- Shields the top of a plastic proximity switch beside a welding robot's base from spatter and dropped tools.
- Datum: top edge of the switch's sensing end, on its centre line.
- The switch is 40 mm wide and 112 mm long, with a flat top. Two 5.5 mm holes run down through it to M5 threads: one 42 mm back and 15 mm to one side, the other 102 mm back and 15 mm to the other side.
- A steel post sweeps past 3 mm in front of the sensing end, and reaches higher than the switch's top.
- The switch senses steel up to 15 mm ahead of that end.
- A cable plug leaves the rear end, 20 mm below the top.
- 1,600 a year.

Spatter lands hot, so the shield is steel: 2 mm DC01, laser-cut and powder-coated. A flat plate is enough, because the switch's own top backs it over most of its area.

It is 52 mm wide, which gives 6 mm of overhang on each side of the switch. It starts 8 mm behind the sensing end. There it stays out of the field, which points forward, and 11 mm clear of the post, which passes at the plate's own height. At the rear it runs 4 mm past the switch, over the root of the plug.

Two 5.5 mm holes match those in the switch, so the same long M5 screws hold both. The corners have a 4 mm radius, since people work beside them.

The part in FreeCAD (millimetres):

```python
"""Switch guard. The origin is level with the switch's top, on its centre line, 196 mm ahead of the sensing end; y runs back along the switch, z up."""

import FreeCAD as App
import Part
from FreeCAD import Vector

CLEAR = {3: 3.4, 4: 4.5, 5: 5.5, 6: 6.6, 8: 9, 10: 11, 12: 13.5, 16: 18}
SWITCH_FROM = 196
SWITCH_TO = 308
SWITCH_SCREWS = [(-15, 238), (15, 298)]
LID_THICK = 2

plate = Part.makeBox(52, SWITCH_TO + 4 - (SWITCH_FROM + 8), LID_THICK, Vector(-26, SWITCH_FROM + 8, 0))
plate = plate.makeFillet(4, [e for e in plate.Edges if e.BoundBox.ZLength > LID_THICK / 2])

holes = [Part.makeCylinder(CLEAR[5] / 2, LID_THICK + 2, Vector(x, y, -1)) for x, y in SWITCH_SCREWS]

result = plate.cut(holes)
Part.show(result)
```
